Base for an android's neck, on top of its spine.

- Datum: the neck's turning axis, at the top of the spine. The spine is a 20 mm square steel tube centred on it.
- A lead conduit, 20 mm outside and 16 mm inside, ends at the same level, 50 mm behind and 6 mm to the right.
- The shoulder bar, a 20 mm square tube, crosses right behind the spine. Its top is 2 mm below the spine's.
- The neck bearing stands on three posts with M3 studs 4 mm long, on a 30 mm radius: one straight ahead, the others 120° to each side.
- A standard servo turns the neck. Its shaft is upright, 45 mm ahead. Its case, 40.4 mm across the robot and 20 mm along it, is centred 10.1 mm to the left and hangs 26.7 mm below its ears. Four M3 screws lie 49.5 x 10 mm apart. The lead leaves from its lower part, at the back, 24 mm left of the shaft.
- The servo must lift out upward, lead included.
- Loads: a head of about 2 kg, and up to 232 N from the servo's pushrod: 3.2 N m at stall on an 18 mm arm, turned 40° to the neck's stop. 50 a year.

Bearing posts and servo should share one piece, so that the pushrod's 232 N runs through a stiff sheet in its own plane. I laser-cut it from 3 mm S355, tap it, and weld it to both spine and conduit. Two supports 50 mm apart keep it from twisting on the spine.

The main field is 98 x 82 mm with 10 mm corners. It covers the three posts and leaves a rim of nearly 6 mm ahead of the servo. A 28 mm wide tongue reaches back to the conduit, where a 16 mm hole continues the bore.

The servo drops into a 41 x 20.6 mm opening and rests on its ears. A 6 mm notch beside the opening holds its lead, so servo and lead lift out together. All M3 threads are cut in the plate itself. Its 3 mm give six turns, and no nuts are needed under a plate that ends up inside the padded shoulders. There is also a 15 mm hole on the axis.

The part in CadQuery (millimetres):

```python
"""Neck plate. The neck's axis is x = y = 0, and z counts from the ground: the top of the spine is at 1449. Ahead is -x, left is -y."""

import cadquery as cq

POST_X = 48
BODY_X = -8
BONE_D = 20
TUBE_WALL = 2
SPINE_TOP = 1449
CONDUIT = (POST_X - 6, 6)
SERVO_LENGTH, SERVO_WIDTH, SERVO_PITCH, SERVO_ACROSS, SERVO_AXIS = 40.4, 20, 49.5, 10, 10.1
ROD_L = 45

NECK_PLATE_TOP = SPINE_TOP + 3
THICKNESS = NECK_PLATE_TOP - SPINE_TOP
YAW_SERVO = (-ROD_L, SERVO_AXIS - SERVO_LENGTH / 2)
YAW_LEAD = (-34, -24)  # its lead lies in a notch, and lifts out with it
BONE_X = CONDUIT[0] - BODY_X

neck_plate_blank = (
    cq.Workplane("XY", origin=(0, 0, SPINE_TOP))
    .moveTo(-12, -3)
    .rect(98, 82)
    .extrude(THICKNESS)
    .edges("|Z")
    .fillet(10)
    .moveTo(BONE_X / 2, CONDUIT[1])
    .slot2D(BONE_X + 28, 28)
    .extrude(THICKNESS)
)

plate = (
    neck_plate_blank.faces(">Z")
    .workplane(origin=(0, 0, NECK_PLATE_TOP))
    .moveTo(*YAW_SERVO)
    .rect(SERVO_WIDTH + 0.6, SERVO_LENGTH + 0.6)
    .cutThruAll()
    .moveTo(*YAW_SERVO)
    .rect(SERVO_ACROSS, SERVO_PITCH, forConstruction=True)
    .vertices()
    .hole(3)
    .moveTo((YAW_LEAD[0] - ROD_L) / 2, YAW_LEAD[1])
    .slot2D(YAW_LEAD[0] + ROD_L + 6, 6)
    .cutThruAll()
    .polarArray(30, 60, 360, 3)
    .hole(3)
    .moveTo(0, 0)
    .hole(15)
    .moveTo(BONE_X, CONDUIT[1])
    .hole(BONE_D - 2 * TUBE_WALL)
)

result = plate
```
